A bucket hangs from a 5 mm swing pin by a yoke: a crossbar with a cheek at each end. Design the cheek, one drawing for both.

Heights are from the lower joint pin. The swing pin is at 23 mm and runs in a flanged bush, 7 mm outside, pressed into the cheek. The crossbar is 3.04 mm thick. Its shoulder meets the cheek's inner face from 9.8 to 16.8 mm, and a tab from 6.8 to 9.8 mm reaches 2.66 mm outward. At one end a stop stud with a 2 mm shank sits at 14.1 mm; an estimated 760 N pushes it away from the swing pin.

The fixed adapter plate is 3.55 mm from the cheek's inner face; the bush's 0.6 mm flange runs between.

The rotator can jolt the yoke with 3.1 N m about the vertical; the cheeks' centres are 28 mm apart. 600 a year.

At 28 mm between cheeks, a 3.1 N m jolt pushes each one sideways with about 110 N at the swing pin. The crossbar supports it up to 16.8 mm, so only the top 6.2 mm bends, in the cheek's stiff direction. The stud's 760 N pulls on the steel beside the bush: 760 / (2 x 2.5 x 2.66) = 57 MPa. It also bends the cheek outward, which is to be tested.

I use 2.66 mm DC01, cut by laser. With the 0.6 mm flange it leaves 0.29 mm to the adapter plate. The eye has a 6 mm radius, so 2.5 mm of steel surrounds the 7 mm bush. 

A 3.14 mm slot in the foot, 3 mm high, drops over the crossbar's tab and places the cheek for silver brazing. The bush's seat is reamed through both cheeks afterwards. Both cheeks get the 2.1 mm stud hole, so one piece serves either end.

CAD program (build123d, mm):

```python
"""Yoke cheek."""

from math import acos, atan2, cos, degrees, dist, radians, sin
from build123d import *

T27 = 2.66
T30 = 3.04
BRAZE_GAP = 0.1  # round a tab or spigot
YOKE_H = 23
BAR_LOW = 6.8
BAR_TAB_H = 3
CHEEK_R, CHEEK_FOOT_W = 6, 7
STOP_STUD_Z = 14.1
STOP_SHANK_D = 2
YOKE_BUSH_D = 7


def polar(r, angle, centre=(0, 0)):
    return (centre[0] + r * cos(radians(angle)), centre[1] + r * sin(radians(angle)))


def belt(*wheels):
    """The outline of a belt laid anticlockwise round circles (x, y, r); a negative r is a hollow corner."""
    pairs = list(zip(wheels, wheels[1:] + wheels[:1]))
    ways = [degrees(atan2(b[1] - a[1], b[0] - a[0]) - acos((a[2] - b[2]) / dist(a[:2], b[:2]))) for a, b in pairs]
    with BuildSketch() as outline:
        with BuildLine():
            for (a, b), way, after in zip(pairs, ways, ways[1:] + ways[:1]):
                Line(polar(a[2], way, a), polar(b[2], way, b))
                turn = (after - way) % 360 - (360 if b[2] < 0 else 0)
                ThreePointArc(*(polar(b[2], way + turn * f, b) for f in (0, 0.5, 1)))
        make_face()
    return outline.sketch


foot = CHEEK_FOOT_W / 2 - 0.8
with BuildPart() as cheek:
    extrude(belt((0, YOKE_H, CHEEK_R), (-foot, BAR_LOW + 0.8, 0.8), (foot, BAR_LOW + 0.8, 0.8)), T27, dir=(0, 0, 1))
    with Locations((0, BAR_LOW, 0)):
        Box(T30 + BRAZE_GAP, 2 * BAR_TAB_H, 2 * T27, mode=Mode.SUBTRACT)
    with Locations((0, YOKE_H)):
        Hole(YOKE_BUSH_D / 2)
    with Locations((0, STOP_STUD_Z)):
        Hole((STOP_SHANK_D + BRAZE_GAP) / 2)

result = cheek.part
```
